- Base of a 2.5-inch drive tray; all else mounts on it. 200,000 a year.
- Datum: tray centre, level with the front drive screws. x is thickness, y rearward, z toward the handle's hinge.
- Bay: 77.5 wide, pitch 16; guides 12.2 (hinge side) and 13.4, behind y −0.7.
- Steel liner: 71.0 over its legs, with collars 3.6 across and 1 high at x −4.3, y 0 and 76.6, placed to ±0.35 along y. Screw heads, 5 across, stay below the outer faces.
- Shield: 0.1 sheet over the back (y −14.2) and sides.
- Handle: pin 2.5 at y −22.6, z 34.2, 350 N; hub 7.2 wide; stops at 55° open, with 236 N on its heel.
- Button: 10 wide, pin 1.5 at y −17.3, z −12.8; spring 4.5 across at z −24.6; 10 N.
- Two light bars, 1.2 square, at x 0 and 1.8 along the far rail; lenses 2.6 × 1.1 at x ±3.2, z −36.
- Air for 9 W; UL 94 V-0.

So many seats in one light part call for a moulding. I use V-0 ABS, in a mould that opens through the thickness, with slides for the windows and recesses.

The rails are 2.4 thick, and 11.2 and 12.4 wide, so the wide one should jam in the narrow guide. Bowed strips stand 1 mm out and take up the guides' play. Two skids bring the housing to 77.1 in the 77.5 bay.

The collars' slots are 3.8 × 4.4. That leaves 0.4 each way along the rail, just over the ±0.35 error. The head recesses are 1.3 deep and stretched alike.

Cheeks 3.2 thick carry the hinge pin, which goes in from one side to the floor of a blind hole. A ledge 3.4 thick stops the open handle. Seven 1.6 mm studs on the back are heat-staked over shield and liner, so no screws are needed. The light bars lie in a groove 1.3 deep, with two square pegs whose corners crush to grip them.

CAD program (FreeCAD, mm):

```python
"""Frame."""

from math import asin, atan2, cos, degrees, radians, sin, sqrt, tan

import FreeCAD as App
import Part
from FreeCAD import Vector

DRAFT, EDGE_R = 0.6, 0.3
SEAT_W, SEAT_X = 70.2, -7.3
SCREW_D, SCREW_X, SCREW_YS = 3.2, SEAT_X + 3, (0, 76.6)
LINER_T = 0.4
LINER_R = 2
LINER_PLAY = 0.1
COLLAR_D = SCREW_D + LINER_T
COLLAR_PLAY = 0.2
PEG_X = -2.1
PEG_Y = 69.4
PEG_W = 2.3
PEG_L = 3.7
RAIL_XS = {1: (-7, 4.2), -1: (-7.3, 5.1)}
RAIL_T, RAIL_END = 2.4, 89.5
RAIL_IN = SEAT_W / 2 + LINER_T
RAIL_OUT = RAIL_IN + RAIL_T
TAPER_L, TAPER, TIP_R, FLARE, FLARE_YS = 6, 0.7, 1, 0.9, (-3.3, -6.5, -9.4)
BOW_Y, BOW_L, BOW_H, BOW_T, BOW_SLOT = 14.8, 17, 1, 1.1, 1
RECESS_W, RECESS_DEPTH, RECESS_R, SINK = 5.6, 1.3, 1.2, 0.15
COLLAR_SLOT = 0.6  # stretches screw holes and recesses along the rail, so that each collar has 0.4 of play each way
COLLAR_LEAD = 0.25  # chamfer that leads a collar into its slot
NOTCH_X, NOTCH_W, NOTCH_L, NOTCH_DEPTH = -3.7, 1.8, 4, 1
SCALLOP_Y, SCALLOP_L, SCALLOP_W = -6.9, 4.6, 0.8
RAMP_Y, RAMP_DROP, WINDOW_Y, WINDOW_HALF, ROOT_Y, BAR_Y, BAR_Z = -4, 0.9, -5.8, 4.15, -10.4, -11.6, 36.7
HALF, WALL_IN, CHEEK_X, SLOT_HALF, SHIELD_X, SHIELD_Y = 7.3, 6, 7, 4.45, 7.1, -23.9
GUIDE_X, GUIDE_LEAD, CHEEK_IN = 5.6, 0.5, 3.8  # the walls thicken behind their edges, and again at the hinge
BACK_Y, FLOOR_Y, EDGE_Y, FRONT_Y = -14.2, -15.8, -24.8, -26.8
FOOT_Z, POCKET_Z, STEP_Z, CHEEK_Z, WALL_Z = -38.3, -33.3, -19.6, 27, 32.8
STEP, STEP_Y, FRONT_R, WALL_R, ROOT_R, PANEL_L = 1.6, -17.6, 0.7, 4, 1.2, 5
SKID_X, SKID_W, SKID_H = 5, 1.4, 1.3
RIBS = ((-13, 2.4, 1.1), (5.6, 1.8, 3.4))  # height, thickness and depth
AIR_ZS = (-27.5, 21.5)
LAMP_X, LAMP_Z, LAMP_W, LAMP_H = 3.2, -36, 2.8, 1.3
PAD_X, PAD_W = 5.1, 5  # bearings of the button's pin
REST_X, REST_Y, REST_Z, REST_T = 3.7, -21.5, -26.6, 1.2  # ledges under which the button comes to rest
STUD_D = 1.6
STUD_X = 2.4
HEAD_D = 2.8
HEAD_H = 0.6
STUD_ROWS = {-29.6: (-STUD_X, STUD_X), RIBS[0][0]: (-STUD_X, STUD_X), RIBS[1][0]: (-STUD_X,), 24: (-STUD_X, STUD_X)}
STUDS = [(x, z) for z, xs in STUD_ROWS.items() for x in xs]
PIPE_XS = (0, 1.8)
PIPE_W = 1.2
PIPE_H = 1.2
PIPE_PLAY = 0.2
PIPE_DEPTH = 1.3
PIPE_Z = PIPE_DEPTH - RAIL_OUT
EYES, EYE_W, EYE_HOLE, EYE_CRUSH = [(-3.6, y) for y in (28, 64)], 4.2, 2, 0.25  # the corners of the rail's square pegs crush in its eyes
PIN_X = -6.1
HINGE = (-22.6, 34.2)
HINGE_D = 2.5
CHEEK_R = 2.9
HUB_R = 4.8
ROCKER = (-17.3, -12.8)
ROCKER_D = 1.5
LEDGE_Y, LEDGE_Z, LEDGE_T = -17.8, HINGE[1] - HUB_R, 3.4
SKIN = 1.5
SPRING_Z = -24.6
SPRING_D = 4.5
POST_D = 3.2
POST_H = 1.4
SHIELD_T = 0.1
SHIELD_R = 0.4
FINGERS, FINGER_PITCH, FINGER_W = 9, 7.7, 3.7
FINGER_ZS = [(i - (FINGERS - 1) / 2) * FINGER_PITCH for i in range(FINGERS)]
SHIELD_HALF = FINGER_ZS[-1] + FINGER_W / 2
FLANGE_LEAN = 3.5  # sinks the folds to 15.3 across, so that at a bay pitch of 16 only the fingers' crests touch


def front(y):
    """Plane (x, z) at y, facing the front."""
    return App.Placement(Vector(0, y, 0), App.Rotation(Vector(1, 0, 0), 90))


def across(x):
    """Plane (y, z) at x."""
    return App.Placement(Vector(x, 0, 0), App.Rotation(Vector(1, 1, 1), 120))


def level(z):
    """Plane (x, y) at z."""
    return App.Placement(Vector(0, 0, z), App.Rotation())


def swung(pivot, dy, dz, angle):
    """The point (dy, dz) from a pivot, turned about it in the sense that shuts the lever."""
    c, s = cos(radians(angle)), sin(radians(angle))
    return pivot[0] + dy * c - dz * s, pivot[1] + dy * s + dz * c


def polar(middle, radius, angle):
    return middle[0] + radius * cos(radians(angle)), middle[1] + radius * sin(radians(angle))


def outline(plane, start, *steps):
    """A closed wire on a plane. A point is reached by a line, a list [through, end] by an arc."""
    edges, here = [], Vector(*start)
    for step in (*steps, start):
        points = [Vector(*p) for p in (step if isinstance(step, list) else [step])]
        if len(points) == 2:
            edges.append(Part.Arc(here, *points).toShape())
        elif points[0] != here:
            edges.append(Part.LineSegment(here, points[0]).toShape())
        here = points[-1]
    wire = Part.Wire(edges)
    wire.Placement = plane
    return wire


def prism(plane, depth, *steps):
    """An outline, extruded along the plane's normal."""
    return Part.Face(outline(plane, *steps)).extrude(plane.Rotation.multVec(Vector(0, 0, depth)))


def slot(plane, depth, x, y, length, width):
    """A slot along the plane's second axis."""
    r, h = width / 2, (length - width) / 2
    return prism(
        plane, depth,
        (x - r, y - h), [(x, y - h - r), (x + r, y - h)],
        (x + r, y + h), [(x, y + h + r), (x - r, y + h)],
    )


def around(middle, width):
    return middle - width / 2, middle + width / 2


def box(xs, ys, zs):
    """A box between pairs of bounds, in any order."""
    (x0, x1), (y0, y1), (z0, z1) = sorted(xs), sorted(ys), sorted(zs)
    return Part.makeBox(x1 - x0, y1 - y0, z1 - z0, Vector(x0, y0, z0))


def drafted(xs, zs, root, tip):
    """A block that narrows by the draft from y = root to y = tip."""
    inset = abs(tip - root) * tan(radians(DRAFT))
    (y0, a), (y1, b) = sorted([(root, 0), (tip, inset)])
    return Part.makeWedge(
        xs[0] + a, y0, zs[0] + a, zs[0] + b, xs[0] + b,
        xs[1] - a, y1, zs[1] - a, zs[1] - b, xs[1] - b,
    )


def nearest(shape, *point):
    """The edge whose middle is nearest to a point."""
    return min(shape.Edges, key=lambda e: e.CenterOfMass.distanceToPoint(Vector(*point)))


def bow_slot(s, edge):
    """The slot behind a bowed spring strip."""
    r = (BOW_L ** 2 / 4 + BOW_H ** 2) / (2 * BOW_H)
    a = 0.88 * asin(BOW_L / 2 / r)
    x = edge + s * (BOW_H - r - BOW_T - BOW_SLOT / 2)
    outer, inner = r + BOW_SLOT / 2, r - BOW_SLOT / 2

    def at(radius, angle, past=0):
        return (
            x + s * (radius * cos(angle) - past * sin(angle)),
            BOW_Y + radius * sin(angle) + past * cos(angle),
        )

    return prism(
        level(RAIL_OUT), -RAIL_T,
        at(outer, -a),
        [at(outer, 0), at(outer, a)],
        [at(r, a, BOW_SLOT / 2), at(inner, a)],
        [at(inner, 0), at(inner, -a)],
        [at(r, -a, -BOW_SLOT / 2), at(outer, -a)],
    )


def head_recess(left, y):
    """Recess of a screw's head, open to the rail's edge."""
    mouth, half = left - 0.1, (RECESS_W + COLLAR_SLOT) / 2
    return prism(
        level(RAIL_OUT), -RECESS_DEPTH,
        (mouth, y - RECESS_W),
        (mouth, y - half - RECESS_R),
        [polar((mouth + RECESS_R, y - half - RECESS_R), RECESS_R, 135), (mouth + RECESS_R, y - half)],
        (SCREW_X, y - half),
        [polar((SCREW_X, y - COLLAR_SLOT / 2), RECESS_W / 2, -45), (SCREW_X + RECESS_W / 2, y - COLLAR_SLOT / 2)],
        (SCREW_X + RECESS_W / 2, y + COLLAR_SLOT / 2),
        [polar((SCREW_X, y + COLLAR_SLOT / 2), RECESS_W / 2, 45), (SCREW_X, y + half)],
        (mouth + RECESS_R, y + half),
        [polar((mouth + RECESS_R, y + half + RECESS_R), RECESS_R, 225), (mouth, y + half + RECESS_R)],
        (mouth, y + RECESS_W),
        (mouth - 1, y + RECESS_W),
        (mouth - 1, y - RECESS_W),
    )


def rail(side):
    """A rail with flared root, tapered tip and bowed spring strips."""
    left, right = RAIL_XS[side]
    part = prism(
        level(RAIL_OUT), -RAIL_T,
        (-HALF, ROOT_Y),
        (left, FLARE_YS[2]),
        (left, BOW_Y - BOW_L / 2),
        [(left - BOW_H, BOW_Y), (left, BOW_Y + BOW_L / 2)],
        (left, RAIL_END - TAPER_L),
        (left + TAPER, RAIL_END),
        (right - TAPER, RAIL_END),
        (right, RAIL_END - TAPER_L),
        (right, BOW_Y + BOW_L / 2),
        [(right + BOW_H, BOW_Y), (right, BOW_Y - BOW_L / 2)],
        (right, FLARE_YS[0]),
        (HALF - FLARE, FLARE_YS[1]),
        (HALF, ROOT_Y),
    ).removeSplitter()
    tip = [e for e in part.Edges if e.CenterOfMass.y > RAIL_END - 0.01 and e.BoundBox.ZLength > 1]
    part = part.makeFillet(TIP_R, tip)
    part = part.cut(bow_slot(-1, left)).cut(bow_slot(1, right)).removeSplitter()
    rim = max(part.Faces, key=lambda f: f.CenterOfMass.z).OuterWire.Edges
    part = part.makeFillet(EDGE_R, [e for e in rim if e.CenterOfMass.y > ROOT_Y + 0.1])
    for y in SCREW_YS:
        part = part.cut(head_recess(left, y))
        # the collar's slot, chamfered at both mouths
        collar = COLLAR_D + COLLAR_PLAY
        part = part.cut(slot(level(RAIL_OUT), -RAIL_T, SCREW_X, y, COLLAR_SLOT + collar, collar))
        reach = RECESS_W / 2 - 0.1
        for z, size in ((RAIL_IN, COLLAR_LEAD), (RAIL_OUT - RECESS_DEPTH, SINK)):
            mouth = App.BoundBox(SCREW_X - reach, y - reach, z - 0.1, SCREW_X + reach, y + reach, z + 0.1)
            part = part.makeChamfer(size, [e for e in part.Edges if mouth.isInside(e.BoundBox)])
    if side == -1:
        return part.mirror(Vector(0, 0, 0), Vector(0, 0, 1))
    thickness, notch = (RAIL_IN, RAIL_OUT), around(NOTCH_X, NOTCH_W)
    for room in (
        # tip notch, and the window into which three curls on the shield's edge hook
        box(notch, (RAIL_END - NOTCH_L, RAIL_END), thickness),
        box((-WINDOW_HALF, WINDOW_HALF), (ROOT_Y, WINDOW_Y), thickness),
        box(notch, (SCREW_YS[1], RAIL_END), (RAIL_OUT - NOTCH_DEPTH, RAIL_OUT)),
        slot(level(RAIL_OUT), -NOTCH_DEPTH, left, SCALLOP_Y, SCALLOP_L, 2 * SCALLOP_W),
        # ramp down to the window
        prism(
            across(-WINDOW_HALF), 2 * WINDOW_HALF,
            (RAMP_Y, RAIL_OUT), (WINDOW_Y, RAIL_OUT), (WINDOW_Y, RAIL_OUT - RAMP_DROP),
        ),
    ):
        part = part.cut(room)
    return part


def bay():
    """The room between the rails, drafted both ways from the pegs, and wider at their stiff roots."""
    def section(x):
        grow = abs(x - PEG_X) * tan(radians(DRAFT))
        radius = LINER_R + LINER_T + grow
        wall, root, back = RAIL_IN + grow, RAIL_IN + LINER_PLAY + grow, BACK_Y - grow
        y, z = back + radius, root - radius
        return outline(
            across(x),
            (RAIL_END + 5, -wall), (FLARE_YS[1], -wall), (ROOT_Y, -root), (y, -root),
            [polar((y, -z), radius, 225), (back, -z)],
            (back, z),
            [polar((y, z), radius, 135), (y, root)],
            (ROOT_Y, root), (FLARE_YS[1], wall), (RAIL_END + 5, wall),
        )

    room = Part.makeLoft([section(PEG_X - 12), section(PEG_X), section(PEG_X + 12)], True, True)
    return room.cut(box((-20, 20), (BACK_Y - 5, BACK_Y), (-50, 50)))


def housing_room():
    """The housing's inside: channel, hook slot and air windows, less ribs, ledges and pads."""
    step, nose, bend_z = (SLOT_HALF, CHEEK_Z), (CHEEK_IN, LEDGE_Z - EDGE_R), LEDGE_Z - LEDGE_T / 2
    lean = degrees(atan2(SLOT_HALF - CHEEK_IN, nose[1] - bend_z))

    def section(y):
        """Half of the room's outline; the draft rounds the cheeks' corners."""
        r = (y - FRONT_Y) * tan(radians(DRAFT))
        return outline(
            front(y),
            (0, POCKET_Z + r), (WALL_IN - r, POCKET_Z + r), (WALL_IN - r, CHEEK_Z - r), (SLOT_HALF, CHEEK_Z - r),
            [polar(step, r, 225), (SLOT_HALF - r, CHEEK_Z)],
            (SLOT_HALF - r, bend_z - r * tan(radians(lean / 2))),
            polar(nose, r, 180 + lean),
            [polar(nose, r, 180 + lean / 2), (CHEEK_IN - r, nose[1])],
            (CHEEK_IN - r, RAIL_OUT + 1), (0, RAIL_OUT + 1),
        )

    lip_y = (FRONT_Y + EDGE_Y) / 2  # only the pocket reaches further forward
    half = Part.makeLoft([section(lip_y), section(ROOT_Y)], True, True)
    room = half.fuse(half.mirror(Vector(0, 0, 0), Vector(1, 0, 0)))
    room = room.fuse(drafted((-WALL_IN, WALL_IN), (POCKET_Z, CHEEK_Z), FRONT_Y, lip_y)).removeSplitter()

    width, floor = (-HALF, HALF), (FLOOR_Y, BACK_Y)
    solids = []
    for s in (-1, 1):  # thicker walls behind a lead-in
        solids.append(prism(
            level(POCKET_Z), CHEEK_Z - POCKET_Z,
            (s * WALL_IN, EDGE_Y), (s * GUIDE_X, EDGE_Y + GUIDE_LEAD), (s * (GUIDE_X - 0.1), BACK_Y), (s * WALL_IN, BACK_Y),
        ))
    solids += [
        # floor, with the seat of the button's spring
        box(width, floor, (FOOT_Z, AIR_ZS[0])),
        box(width, floor, (AIR_ZS[1], LEDGE_Z)),
        slot(front(FLOOR_Y), FLOOR_Y - BACK_Y, 0, AIR_ZS[0], 2 * (SPRING_Z - AIR_ZS[0]) + SPRING_D, SPRING_D),
        Part.makeCone(
            POST_D / 2, POST_D / 2 - POST_H * tan(radians(15)), POST_H, Vector(0, FLOOR_Y, SPRING_Z), Vector(0, -1, 0)
        ),
        box(width, (BACK_Y, ROOT_Y), (FOOT_Z, LEDGE_Z)),
        # bar between window and hook slot
        box(width, (BAR_Y, ROOT_Y), (BAR_Z, RAIL_OUT + 1)),
    ]
    for z, t, depth in RIBS:  # cross ribs
        solids.append(drafted(width, around(z, t), BACK_Y, BACK_Y - depth))
    # ledge that stops the open lever
    solids.append(box(width, (LEDGE_Y, FLOOR_Y), (LEDGE_Z - LEDGE_T, LEDGE_Z)))
    for s in (-1, 1):  # the button's bearings and rests
        solids.append(drafted(
            around(s * HALF, 2 * (HALF - PAD_X)), around(ROCKER[1], PAD_W), BACK_Y, ROCKER[0] - PAD_W / 2
        ))
        solids.append(drafted(
            around(s * HALF, 2 * (HALF - REST_X)), (REST_Z, REST_Z + REST_T), BACK_Y, REST_Y
        ))
    for solid in solids:
        room = room.cut(solid)
    return room


def pin_holes():
    hinge, rocker = (
        Part.makeCylinder(d / 2, HALF - PIN_X, Vector(PIN_X, *pivot), Vector(1, 0, 0))
        for pivot, d in ((HINGE, HINGE_D), (ROCKER, ROCKER_D))
    )
    return hinge.fuse(rocker)


def pipe_groove():
    """Room for the two light pipes and the ties that join them, each with its eye."""
    width = PIPE_XS[1] - PIPE_XS[0] + PIPE_W + PIPE_PLAY
    depth = (PIPE_Z - RAIL_T, PIPE_Z)
    room = box(around(sum(PIPE_XS) / 2, width), (FLOOR_Y - 1, RAIL_END + 1), depth)
    for x, y in EYES:
        half, eye = PIPE_W / 2 + PIPE_PLAY, EYE_W + 2 * PIPE_PLAY
        tie = box((x, PIPE_XS[1]), (y - half, y + half), depth)
        seat = box(around(x, eye), around(y, eye), depth)
        seat = seat.makeFillet(1, [e for e in seat.Edges if e.BoundBox.ZLength > 1])
        room = room.fuse(tie).fuse(seat)
    return room.removeSplitter()


def foot_room():
    # the pocket in which the light pipes bend to their windows
    room = drafted((-WALL_IN, WALL_IN), (-FLOOR_Y, -FRONT_Y - SKIN), FOOT_Z, POCKET_Z - SKIN)
    return room.rotated(Vector(0, 0, 0), Vector(1, 0, 0), 90)


def lamp_windows():
    left, right = (
        box(around(x, LAMP_W), (FRONT_Y, FRONT_Y + 2 * SKIN), around(LAMP_Z, LAMP_H)) for x in (-LAMP_X, LAMP_X)
    )
    return left.fuse(right)


frame = prism(
    across(-HALF), 2 * HALF,
    (ROOT_Y, -RAIL_OUT), (STEP_Y, -RAIL_OUT), (STEP_Y - STEP, FOOT_Z), (FRONT_Y, FOOT_Z), (FRONT_Y, STEP_Z),
    (EDGE_Y - STEP, STEP_Z), (EDGE_Y, STEP_Z + STEP), (EDGE_Y, WALL_Z), (FLOOR_Y, WALL_Z), (FLOOR_Y, RAIL_OUT), (ROOT_Y, RAIL_OUT),
)
frame = frame.makeFillet(WALL_R, [nearest(frame, 0, EDGE_Y, WALL_Z)])
frame = frame.makeFillet(ROOT_R, [nearest(frame, 0, FLOOR_Y, RAIL_OUT)])
frame = frame.makeFillet(
    FRONT_R, [e for e in frame.Edges if e.CenterOfMass.y < FRONT_Y + 0.1 and e.CenterOfMass.z < STEP_Z - 0.1]
)

# hinge cheeks
cheeks = prism(
    across(-CHEEK_X), 2 * CHEEK_X,
    (EDGE_Y, CHEEK_Z), (FLOOR_Y, CHEEK_Z), (FLOOR_Y, RAIL_IN), swung(HINGE, 0, CHEEK_R, -12), (EDGE_Y, HINGE[1]),
).fuse(Part.makeCylinder(CHEEK_R, 2 * CHEEK_X, Vector(-CHEEK_X, *HINGE), Vector(1, 0, 0)))
frame = frame.fuse(cheeks)

for x in (-SKID_X, SKID_X):  # skids that bear on the bay's wall
    frame = frame.fuse(prism(
        across(x - SKID_W / 2), SKID_W,
        (FLOOR_Y, -RAIL_OUT), (BACK_Y, -RAIL_OUT - SKID_H), (BAR_Y, -RAIL_OUT - SKID_H), (ROOT_Y, -RAIL_OUT),
    ))

frame = frame.fuse(rail(1)).fuse(rail(-1)).removeSplitter()
for room in (bay(), housing_room(), foot_room(), lamp_windows(), pipe_groove(), pin_holes()):
    frame = frame.cut(room)

# mouth of the hook slot
frame = frame.cut(box((-SLOT_HALF, SLOT_HALF), (FLOOR_Y, BAR_Y), (RAIL_OUT - ROOT_R, RAIL_OUT)))

sunk = SHIELD_X - (BACK_Y - SHIELD_R - SHIELD_Y) * tan(radians(FLANGE_LEAN))
for s in (-1, 1):
    # seat of the shield
    frame = frame.cut(prism(
        level(-WALL_Z), 2 * WALL_Z,
        (s * sunk, SHIELD_Y), (s * SHIELD_X, BACK_Y - SHIELD_R), (s * (SHIELD_X - SHIELD_R), BACK_Y), (s * HALF, BACK_Y), (s * HALF, SHIELD_Y),
    ))
    frame = frame.cut(box((s * SHIELD_X, s * HALF), around(STEP_Y, PANEL_L), (-RAIL_OUT + 0.6, -SHIELD_HALF)))
    # ramped peg that snaps into the liner
    frame = frame.fuse(prism(
        across(PEG_X - PEG_W / 2), PEG_W,
        (PEG_Y - PEG_L / 2, s * RAIL_OUT), (PEG_Y - PEG_L / 2, s * SEAT_W / 2), (PEG_Y, s * SEAT_W / 2),
        (PEG_Y + PEG_L / 2, s * (RAIL_IN + 0.05)), (PEG_Y + PEG_L / 2, s * RAIL_OUT),
    ))

eye_peg = (EYE_HOLE + EYE_CRUSH) / sqrt(2)
for x, y in EYES:
    peg = box(around(x, eye_peg), around(y, eye_peg), (PIPE_Z - PIPE_H, PIPE_Z))
    end = min(peg.Faces, key=lambda f: f.CenterOfMass.z)
    frame = frame.fuse(peg.makeChamfer(PIPE_PLAY, end.Edges))

# studs, heat-staked over shield and liner
grip = SHIELD_T + LINER_T
for x, z in STUDS:
    stud = Part.makeCylinder(STUD_D / 2, grip, Vector(x, BACK_Y, z), Vector(0, 1, 0))
    head = Part.makeCylinder(HEAD_D / 2, HEAD_H, Vector(x, BACK_Y + grip, z), Vector(0, 1, 0))
    frame = frame.fuse(stud.fuse(head))

result = frame.removeSplitter()
Part.show(result)
```
